When our racing drone clips a branch or a gate, the antenna feet at its tail get hit from the side. We want a slim guard beside each one that springs back. Datum: top of the floor plate, on the guard's axis.

- Floor plate: 3 mm thick, with a 3.2 mm hole. An M3 lock nut, 4 mm high, goes on from below.
- Antenna: its 5 mm foot stands 7.45 mm away, centre to centre. The shorter antenna is 19.5 mm high.
- A side plate's edge comes within 3.1 mm of the axis.
- Keep the head below the body's top face, at 38.5 mm.

Take a knock of 50 N sideways at the head. It must not stay bent, and it should have no sharp tip. Wet grass is likely. 600 a year.

A 3 mm shank, with its head at 38 mm, stands above the shorter antenna and stays under the body's top. The knock acts about 34.5 mm above the shank's lower end, and the shank's section modulus is 2.65 mm³, so 50 x 34.5 / 2.65 = 650 MPa. Soft stainless would stay bent. Type 420, hardened to 42 HRC, yields above 1,000 MPa and resists wet grass.

It is turned from bar in one piece, the slender shank in two reaches close to the collet. A 5.5 mm collar spreads the bending over the floor plate and clears the side plate. A small cone above it eases the step, where the stress is highest.

The stud is 8 mm long and passes the 3 mm floor and the 4 mm nut with 1 mm over. The head is a 3 mm ball above a 2.4 mm neck, so there is no sharp tip. A 4.2 mm ring sits at 23 mm.

CAD program (CadQuery, mm):

```python
"""Tail post. Stands on its collar, with an M3 stud through the floor and a ball at its head."""

from math import sqrt
import cadquery as cq

POST_D = 3
POST_H = 38
POST_COLLAR, POST_RING, POST_NECK = (5.5, 1.5), (4.2, 23), (2.4, 34.3)  # each a diameter and a height above the floor
POST_STUD = 8

r, (collar, z_collar), (bead, z_bead), (neck, z_neck) = POST_D / 2, *[(d / 2, z) for d, z in (POST_COLLAR, POST_RING, POST_NECK)]
z_ball = POST_H - r - sqrt(r**2 - neck**2)
post = (
    cq.Workplane("XZ")
    .polyline([(0, -POST_STUD), (r - 0.4, -POST_STUD), (r, 0.4 - POST_STUD), (r, 0), (collar, 0), (collar, z_collar), (r + 0.5, z_collar), (r, z_collar + 0.5),
               (r, z_bead - 1.5), (bead, z_bead - 0.5), (bead, z_bead + 0.5), (r, z_bead + 1), (r, z_neck - 0.3), (neck, z_neck), (neck, z_ball)])
    .threePointArc((r, POST_H - r), (0, POST_H))
    .close()
    .revolve(360, (0, 0), (0, 1))
)

result = post
```
